The left side plate of a spreader has a large opening through which drum and agitator are slid in. This part closes it from outside and carries both shafts' left bearings. A 3 mm filler plate, welded to this part's back, fills the opening flush and holds the left collar of the finger bar, whose axis is at (121, 18) and whose end this part stops.

Positions are forward and up from the drum's axis, in mm. The agitator's axis is at (41, 103.5). Each shaft is 25.4 mm thick. Each flange bearing has two M12 studs 99 mm apart, on a line at 56° to the horizontal for the drum and −60° for the agitator. The opening lies within −44 to 158 forward and −53 to 171 up. Around it the side plate has M8 clearance holes at (55, 189), (−38, 118), (−56, 15), (72, −50), (128, −41) and (134, 75). A chain cover's seal leaves room from −136 to 185 forward, and down to −68.

A chain outside pulls the two shafts together with 1,730 N. Sand lies behind, salt spray in front. Yearly need: 200.

One plate for both bearings has a clear advantage: the chain pulls the two shafts toward each other, so most of its 1,730 N closes within this part and little reaches the six bolts. One laser cut also sets the shafts' centre distance, within the bearings' play on their studs.

I use flat 5 mm S235. The bearing studs are pressed into 12 mm holes and need that thickness to grip, and they leave no head to hold from inside the hopper. The shafts pass through 30 mm holes with over 2 mm of room all round.

The outline is a nine-sided shape with corners rounded to 20 mm. It follows the opening and laps over it by 11 mm or more, with its lower edge 64 mm below the drum's axis, just inside the cover's seal. Six 9 mm holes match the side plate's. The filler plate is welded on first. After powder coating, with the threads masked, the plate bolts on and can come off again to release drum and agitator.

The model, in CadQuery:

```python
"""Bearing plate. x points forward, y up and z into the hopper; the drum's axis is at (0, 77)."""

from math import cos, radians, sin
import cadquery as cq


def way(angle):
    return cq.Vector(cos(radians(angle)), sin(radians(angle)))


PLATE = 5
M8 = 9
BEARING_STUD = (12, 40)
SHAFT_HOLE = 30
DRUM = cq.Vector(0, 77)
AGITATOR = cq.Vector(41, 180.5)
BEARING_BOLTS = 99
BEARING_AXES = ((DRUM, 56), (AGITATOR, -60))  # centre, angle of the bolts
BEARING_HOLES = [p + way(a) * (side * BEARING_BOLTS / 2) for p, a in BEARING_AXES for side in (-1, 1)]
BEARING_PLATE = ((-72, 13), (146, 13), (174, 85), (170, 150), (122, 245), (60, 290), (0, 275), (-56, 215), (-74, 110))
PLATE_HOLES = [(55, 266), (-38, 195), (-56, 92), (72, 27), (128, 36), (134, 152)]


result = (
    cq.Workplane("XY")
    .polyline(BEARING_PLATE)
    .close()
    .extrude(PLATE)
    .edges("|Z")
    .fillet(20)
    .faces(">Z")
    .workplane(origin=(0, 0, PLATE))
    .pushPoints([DRUM, AGITATOR])
    .hole(SHAFT_HOLE)
    .pushPoints(BEARING_HOLES)
    .hole(BEARING_STUD[0])
    .pushPoints(PLATE_HOLES)
    .hole(M8)
)
```
